- The rigid backing for a pressure-sensitive bumper that runs all round an indoor robot.
- Datum: the underside of the robot's floor plate, on its centre.
- Inside it: the floor plate, 447 x 706 mm, corner radius 37 mm, from 0 to 6 mm high. The rail is welded to its edge, which is interrupted at the casters, at the driven wheels and at two opposite corners. Upright plates on the floor, flush with its edge, back the rail on all four sides.
- Outside it: a 2 mm switch strip, 30 mm high from the datum, is glued on. It needs an unbroken, smooth face of 453 x 712 mm with 40 mm corners.
- Above it: a painted shell whose lower edge is at 30 mm. The two must not touch.
- The strip's 3 mm lead comes in at the middle of the front, 18 mm up.
- Pushes of up to 370 N; hands reach its edges.
- 150 a year, indoors.

Between the floor's edge and the switch strip there are 3 mm, so the rail is a 3 mm band that fills them and seats directly on the floor for welding. At 29.5 mm high it backs almost the whole strip and leaves 0.5 mm under the shell.

A closed ring could be welded up from four sides and four corners, but that puts eight seams under a switch that wants a smooth face. One laser-cut strip about 2.25 m long, rolled at four corners, needs a single weld. I put that at the rear, away from the lead.

DC01 is soft enough to roll to the 37 mm inside radius. The lead gets a 6 mm hole. Both long edges are broken 0.3 mm, because hands meet them when the robot is lifted or cleaned.

The part in build123d (millimetres):

```python
"""Bumper rail."""

import math
from build123d import *

WIDTH, LENGTH, CORNER = 453, 712, 40  # plan of the rail's outside, and of the shell above it
SKIN = 1.5  # sheet of the shells
SEAM = 0.5  # gap between neighbouring covers
EDGE_BREAK = 0.3  # on the cut edges that a hand meets
SHELL_PLAY = 1.5  # all round between a rolled shell and the frame inside it
CLEARANCE, BUMPER_TOP = 29, 59  # heights from the ground; the floor plate's underside, z = 0 of the rail, is at 29
RAIL_T = SKIN + SHELL_PLAY
PASS = {2.5: 2.9, 3: 3.4, 4: 4.5, 5: 5.5, 6: 6.6, 8: 9}  # clearance holes, ISO 273
UP = (0, 0, 1)
FRONT = (0, -1, 0)


def wall(way, along, z):
    """A place on the outside of the shells: z points out, y up."""
    origin = (way[0] * WIDTH / 2, along, z) if way[0] else (along, way[1] * LENGTH / 2, z)
    return Plane(origin, Vector(UP).cross(Vector(way)), way).location


BUMPER_LEAD = wall(FRONT, 0, 47)


def plan(inset=0):
    """The shells' outline seen from above, so much further in."""
    with BuildSketch() as sketch:
        RectangleRounded(WIDTH - 2 * inset, LENGTH - 2 * inset, CORNER - inset)
    return sketch.sketch


def band(inset, thickness):
    return plan(inset) - plan(inset + thickness)


def cut_edges(cover, thickness=SKIN):
    """The rail's long edges and the rims of the lead's hole; holes under 4.5 mm would stay sharp."""
    cuts = [face for face in cover.faces() if 2 * face.area / sum(edge.length for edge in face.edges()) < thickness + 0.1]
    edges = [edge for face in cuts for edge in face.edges() if not math.isclose(edge.length, thickness, abs_tol=0.01)]
    return [edge for edge in edges if not (edge.is_closed and edge.radius < PASS[4] / 2)]


edge = EDGE_BREAK

with BuildPart() as part:
    extrude(band(0, RAIL_T), amount=BUMPER_TOP - CLEARANCE - SEAM)
    with Locations(Pos(0, 0, -CLEARANCE) * BUMPER_LEAD):
        Hole(3, 2 * RAIL_T)
    if edge:
        chamfer(cut_edges(part, RAIL_T), edge)

result = part.part
```
